- Moving jaw of a pneumatic gripper, and also its cylinder: it slides 100 mm over a fixed 63 mm piston, 13 mm long. Datum: x 0 at the jaw's inner face, y 0 mid-width, z 0 the gripper's base.
- Piston axis z 96. A 4 mm cover closes each end; the outer one traps a 3 mm thick seal retainer, 66.9 mm across.
- Guides: 25 mm at z 149; 20 mm at y ±30, z 58. Bushes 28 and 23 mm outside, 20 long; wipers 32 and 26 mm, wicks behind them.
- A rack and its fixed 20 mm collar enter at y 13, z 38. A fixed 20 mm tube runs past the jaw's whole length at y -13, z 38; the jaw must clear it.
- Closed, a fixed foot reaches x 12.5 below z 50, and x 9.5 below z 70.5 at the sides.
- Fingers on top: M12 at x 14 and 94, y ±30; 12 mm dowels midway.
- Room: 126 mm long with covers, 105 wide, z 23 to 190; between y ±36 below z 40.
- Air to 8.3 bar; finger couple up to 1,280 N m. Grit.
- 1,000 a year.

Cylinder, three guides and rack all run along x, so one section serves the whole length. I extrude it in 6061-T6 with its five bores and saw it. The bores are then finished from the outer end in one set-up, because a cylinder out of line with its guides would bind. Honing and hard anodising give the piston seals a smooth, hard wall.

The length follows from the stroke: 100 + 13 mm for the piston and 3 for the retainer make 116 between the covers. With both covers that is 124, inside the 126.

The barrel is 75 mm outside. Its wall is 6 mm at the bore. Chamfers aside, the barrel's thinnest place, 1.4 mm, lies at the inner end, between the O-ring's 67 mm seat and the cut that clears the foot, where 8.3 bar gives only 20 MPa. Between the retainer's 67 mm seat and the lower wipers it is 1.9 mm, at 15 MPa. Bushes sit near both ends of each guide bore, as far apart as the wipers allow, to carry the finger couple.

The lower lobes are cut back 13 mm to clear the foot. Finger holes are tapped M16 x 1.5 for steel M12 inserts, since fingers get changed and aluminium threads wear.

The part in CadQuery (millimetres):

```python
"""Jaw."""

import math
import cadquery as cq

WIDTH = 92
HEIGHT = 170
STROKE = 100
BORE, BORE_Z = 63, 96
UPPER_D, UPPER_Z = 25, 149
LOWER_D, LOWER_Y, LOWER_Z = 20, 30, 58
RACK_Y, RACK_Z = 13, 38
LEAD = 0.5  # lead-in chamfer of bores and spigots
EDGE_R = 0.6  # edges of the extrusions
UPPER_AT = [(0, UPPER_Z)]
LOWER_AT = [(-LOWER_Y, LOWER_Z), (LOWER_Y, LOWER_Z)]
RACK_AT = [(RACK_Y, RACK_Z)]
M4 = (4, 0.7, 3.3)
M5 = (5, 0.8, 4.2)
M6 = (6, 1, 5)
M8 = (8, 1.25, 6.8)
M16_FINE = (16, 1.5, 14.5)
GLAND = 1.2  # room for a 1.5 cord, squeezed by a fifth
JAW_L, COVER_T = 124, 4
BODY_END = JAW_L - COVER_T
HEAD_W, HEAD_Z, LIP_W, LIP_H = 89, 133, 91, 3
PAD_Y, STRIP_Y, STRIP_DROP, GROOVE_DEPTH = 18, 12.5, 1, 4
BARREL_R, WAIST_ANGLE = 37.5, 10
BUMP_Y, BUMP_Z, BUMP_R = 34.5, 78, 6.5
LOBE_R, RACK_LOBE_R, BLEND_R = 14.5, 13.5, 2
CREASE_AT = [(35.7, 84.4), (41, 67.4), (33, 43.8), (0.5, 41.8), (5, 58.8), (16.1, 62.1)]  # where bumps, lobes and barrel meet
TAB_Y = 25
CORNER_Z = 149.5
COVER_FOOT = 51
COVER_R = 3.5
CORNER_PLAY = 0.5
LOBE_BACK, LOBE_CLEAR_R = 13, 13.5
INNER_SCREW_AT = [(-23.5, 127.5), (23.5, 127.5), (-BUMP_Y, BUMP_Z), (BUMP_Y, BUMP_Z), (9, 57.5)]
LOBE_SCREW_AT = [(1.5, 48), (26.5, RACK_Z - RACK_LOBE_R + BUMP_R)]  # either side of the rack, whose thrust they carry
OUTER_SCREW_AT = INNER_SCREW_AT + LOBE_SCREW_AT
COVER_TAP, COVER_DRILL = 14, 17
FINGER_X, FINGER_PITCH, FINGER_ROWS = 14, 80, 60
FINGER_AT = [(x, y) for x in (FINGER_X, FINGER_X + FINGER_PITCH) for y in (-FINGER_ROWS / 2, FINGER_ROWS / 2)]
FINGER_TAP = 20.5
FINGER_DRILL = 24
DOWEL_AT = [(FINGER_X + FINGER_PITCH / 2, y) for y in (-FINGER_ROWS / 2, FINGER_ROWS / 2)]
DOWEL_D, DOWEL_DEPTH = 12, 19
MARK_AT, MARK_D, MARK_DEPTH = (32, -39), 5, 8  # for a pin that keys the finger
HEAD_HOLE_X = (77.5, 109.5)
HEAD_HOLES = [(thread, [(x, z) for x in HEAD_HOLE_X]) for thread, z in ((M6, 143.5), (M8, 157.5))]  # on the rack's side
FLANK_HOLE_AT = [(84, 74), (97, 74)]  # M4, for switch targets
HEAD_TAP, HEAD_DRILL, FLANK_TAP, FLANK_DRILL = 10, 13, 5, 7.5
LINING_T = 1.5
BARB, WIPER_BARB, LIP_L, GROOVE_PLAY = 0.3, 0.8, 1, 0.1  # the wear ring, and the wipers that no cover traps, snap in behind a lip
UPPER_WIPER = 32
LOWER_WIPER = 26
WIPER_L = 4
WICK_L = 3
UPPER_WICK, LOWER_WICK = UPPER_WIPER - 2 * WIPER_BARB, LOWER_WIPER - 2 * WIPER_BARB  # each wiper's heel stands on the step to its wick's seat
WIPER_SEAT = WIPER_L + WICK_L
LOWER_WIPER_X = LOBE_BACK + LIP_L + GROOVE_PLAY
RACK_BORE = 21
WEAR_OD = 23
WEAR_L = 4.5
BARREL_SEAT = 67  # for the O-ring at one end and the retainer at the other
SEAL_LEAD_ANGLE = 30  # of the cylinder's mouth, where the piston's O-rings go in
PISTON_T = 13
RETAINER_T = BODY_END - COVER_T - STROKE - PISTON_T
RING_LEAD_ANGLE, RING_LEAD_R = 20, 0.2  # lead-ins with rounded edges for the retainer's O-ring, which goes in greased
SEAT_LEAD_L = 0.8  # at the mouth of the retainer's seat in the jaw, behind which the rim centres
SEAT_LEAD = SEAT_LEAD_L * math.tan(math.radians(RING_LEAD_ANGLE))


def on_x(x, way, points):
    """Places (y, z) on a face that looks along x, each with the direction into the face."""
    return [(cq.Vector(x, y, z), cq.Vector(-way, 0, 0)) for y, z in points]


def on_y(y, way, points):
    """Places (x, z) on a face that looks along y, each with the direction into the face."""
    return [(cq.Vector(x, y, z), cq.Vector(0, -way, 0)) for x, z in points]


def on_z(z, way, points):
    """Places (x, y) on a face that looks along z, each with the direction into the face."""
    return [(cq.Vector(x, y, z), cq.Vector(0, 0, -way)) for x, y in points]


def hole(body, places, d, depth, lead=0):
    """A hole at each place, with a 45 degree lead-in."""
    body = body.cut(cq.Workplane().newObject([cq.Solid.makeCylinder(d / 2, depth, at, into) for at, into in places]))
    if lead:
        body = body.cut(cq.Workplane().newObject([cq.Solid.makeCone(d / 2 + lead, d / 2, lead, at, into) for at, into in places]))
    return body


def tapped_hole(body, places, thread, tap_depth, drill_depth, lead=0):
    body = hole(body, places, thread[2], drill_depth)
    return hole(body, places, thread[0], tap_depth, lead)


def both_sides(points):
    """A symmetric outline from its +y half."""
    return points + [(-y, z) for y, z in reversed(points)]


def corners(body, points):
    """The edges along x that stand at (y, z), on either side."""
    return body.edges("|X").filter(
        lambda e: any(math.hypot(abs(e.Center().y) - y, e.Center().z - z) < 0.1 for y, z in points)
    )


def jaw_outline(top):
    """Head, waist, barrel, screw bumps and lobes, up to that height."""
    angle = math.radians(WAIST_ANGLE)
    waist = (BARREL_R * math.cos(angle), BORE_Z + BARREL_R * math.sin(angle))
    bump = (
        cq.Workplane("YZ")
        .center(BUMP_Y, (BUMP_Z + LOWER_Z) / 2)
        .slot2D(BUMP_Z - LOWER_Z + 2 * BUMP_R, 2 * BUMP_R, 90)
        .extrude(BODY_END)
    )
    lobe = cq.Workplane("YZ").center(*LOWER_AT[1]).circle(LOBE_R).extrude(BODY_END)
    screw_y, screw_z = LOBE_SCREW_AT[1]
    rack_lobe = (
        cq.Workplane("YZ")
        .moveTo(RACK_Y - RACK_LOBE_R, BUMP_Z)
        .lineTo(RACK_Y - RACK_LOBE_R, RACK_Z)
        .tangentArcPoint((RACK_LOBE_R, -RACK_LOBE_R))
        .lineTo(screw_y, RACK_Z - RACK_LOBE_R)
        .tangentArcPoint((BUMP_R, BUMP_R))
        .lineTo(screw_y + BUMP_R, LOWER_Z)
        .lineTo(RACK_Y, BUMP_Z)
        .close()
        .extrude(BODY_END)
    )
    rise = LOWER_Z - RACK_Z
    screw_y, screw_z = LOBE_SCREW_AT[0]
    screw_lobe = (
        cq.Workplane("YZ")
        .center(screw_y, screw_z + rise / 2)
        .slot2D(rise + 2 * BUMP_R, 2 * BUMP_R, 90)
        .extrude(BODY_END)
    )
    outline = (
        cq.Workplane("YZ")
        .moveTo(0, BORE_Z - BARREL_R)
        .threePointArc((BARREL_R, BORE_Z), waist)
        .tangentArcPoint((HEAD_W / 2, HEAD_Z), relative=False)
        .lineTo(HEAD_W / 2, top)
        .lineTo(0, top)
        .close()
        .extrude(BODY_END)
        .union(bump)
        .union(lobe)
        .mirror("XZ", union=True)
        .union(rack_lobe)
        .union(screw_lobe)
    )
    return corners(outline, CREASE_AT).fillet(BLEND_R)


def jaw_section():
    """The extruded section, without its bores."""
    top = cq.Workplane("YZ", origin=(0, 0, HEIGHT))
    lip = (
        cq.Workplane("YZ", origin=(0, 0, HEIGHT - LIP_H / 2))
        .rect(LIP_W, LIP_H)
        .extrude(BODY_END)
        .edges("|X and >Z")
        .fillet(EDGE_R)
    )
    strip = top.rect(2 * PAD_Y, 2 * STRIP_DROP).extrude(BODY_END)
    grooves = (
        cq.Workplane("YZ", origin=(0, 0, HEIGHT))
        .pushPoints([(side * (PAD_Y + STRIP_Y) / 2, 0) for side in (-1, 1)])
        .rect(PAD_Y - STRIP_Y, 2 * GROOVE_DEPTH)
        .extrude(BODY_END)
        .edges("|X")
        .fillet(BLEND_R)
    )
    return jaw_outline(HEIGHT).union(lip).cut(strip).cut(grooves)


def lobe_relief():
    """What is cut from the jaw's inner end, so that it closes over the foot of the centre plate."""
    y, z = LOWER_Y - LOBE_CLEAR_R, LOWER_Z + LOBE_CLEAR_R
    relief = (
        cq.Workplane("YZ")
        .polyline(both_sides([(WIDTH, 0), (WIDTH, z), (y, z), (y, COVER_FOOT)]))
        .close()
        .extrude(LOBE_BACK)
    )
    relief = corners(relief, [(y, z)]).fillet(LOBE_CLEAR_R)
    return corners(relief, [(y, COVER_FOOT)]).fillet(BUMP_R)


def head_corners(play):
    """The head's upper corners, which stand forward flush with the inner cover."""
    y, z = TAB_Y + play + WIDTH / 4, CORNER_Z + play + WIDTH / 4
    return (
        cq.Workplane("YZ")
        .pushPoints([(-y, z), (y, z)])
        .rect(WIDTH / 2, WIDTH / 2)
        .extrude(COVER_T)
        .edges("|X")
        .fillet(COVER_R - play)
    )


def retainer_seat():
    """The seat in the jaw's outer end."""
    r = BARREL_SEAT / 2
    beyond = r + GLAND
    return (
        cq.Workplane("XY", origin=(BODY_END, 0, BORE_Z))
        .polyline([(-RETAINER_T, 0), (-RETAINER_T, r), (-SEAT_LEAD_L, r), (0, r + SEAT_LEAD), (0, beyond), (1, beyond), (1, 0)])
        .close()
        .revolve(360, (0, 0, 0), (1, 0, 0))
        .edges("%CIRCLE")
        .filter(lambda e: abs(e.Center().x - BODY_END) < SEAT_LEAD_L + 0.1 and e.radius() < beyond - 0.1)
        .fillet(RING_LEAD_R)
    )


jaw = jaw_section()
jaw = jaw.cut(cq.Workplane("YZ").rect(2 * WIDTH, 2 * HEIGHT).extrude(COVER_T).cut(head_corners(CORNER_PLAY)))
jaw = jaw.cut(lobe_relief())
# cylinder
jaw = hole(jaw, on_x(COVER_T, -1, [(0, BORE_Z)]), BARREL_SEAT, GLAND)
jaw = hole(jaw, on_x(COVER_T + GLAND, -1, [(0, BORE_Z)]), BORE, BODY_END)
jaw = jaw.cut(
    cq.Workplane(
        obj=cq.Solid.makeCone(
            BORE / 2 + LEAD,
            BORE / 2,
            LEAD / math.tan(math.radians(SEAL_LEAD_ANGLE)),
            cq.Vector(COVER_T + GLAND, 0, BORE_Z),
            cq.Vector(1, 0, 0),
        )
    )
)
jaw = jaw.cut(retainer_seat())
# guide bores, with seats for wick and wiper at each end
for at, d, wick, start in ((UPPER_AT, UPPER_D, UPPER_WICK, COVER_T), (LOWER_AT, LOWER_D, LOWER_WICK, LOWER_WIPER_X)):
    jaw = hole(jaw, on_x(start + WIPER_SEAT, -1, at) + on_x(BODY_END - WIPER_SEAT, 1, at), d + 2 * LINING_T, BODY_END / 2, LEAD)
    jaw = hole(jaw, on_x(start, -1, at) + on_x(BODY_END, 1, at), wick, WIPER_SEAT)
jaw = hole(jaw, on_x(COVER_T, -1, UPPER_AT) + on_x(BODY_END, 1, UPPER_AT), UPPER_WIPER, WIPER_L, 0.3)
jaw = hole(jaw, on_x(BODY_END, 1, LOWER_AT), LOWER_WIPER, WIPER_L, 0.3)
jaw = hole(jaw, on_x(LOBE_BACK, -1, LOWER_AT), LOWER_WICK, LIP_L, 0.3)
jaw = hole(jaw, on_x(LOBE_BACK + LIP_L, -1, LOWER_AT), LOWER_WIPER, WIPER_L + GROOVE_PLAY)
jaw = hole(jaw, on_x(BODY_END, 1, RACK_AT), RACK_BORE, BODY_END)
jaw = hole(jaw, on_x(LOBE_BACK, -1, RACK_AT), WEAR_OD - 2 * BARB, LIP_L, 0.3)
jaw = hole(jaw, on_x(LOBE_BACK + LIP_L, -1, RACK_AT), WEAR_OD + GROOVE_PLAY, WEAR_L + GROOVE_PLAY)
jaw = tapped_hole(jaw, on_x(COVER_T, -1, INNER_SCREW_AT) + on_x(BODY_END, 1, OUTER_SCREW_AT), M5, COVER_TAP, COVER_DRILL)
# finger face and switch targets
jaw = tapped_hole(jaw, on_z(HEIGHT, 1, FINGER_AT), M16_FINE, FINGER_TAP, FINGER_DRILL)
jaw = hole(jaw, on_z(HEIGHT, 1, DOWEL_AT), DOWEL_D, DOWEL_DEPTH, LEAD)
jaw = hole(jaw, on_z(HEIGHT, 1, [MARK_AT]), MARK_D, MARK_DEPTH)
for size, at in HEAD_HOLES:
    jaw = tapped_hole(jaw, on_y(HEAD_W / 2, 1, at), size, HEAD_TAP, HEAD_DRILL, LEAD)
for way in (-1, 1):
    jaw = tapped_hole(jaw, on_y(way * (BUMP_Y + BUMP_R), way, FLANK_HOLE_AT), M4, FLANK_TAP, FLANK_DRILL, LEAD)

result = jaw
```
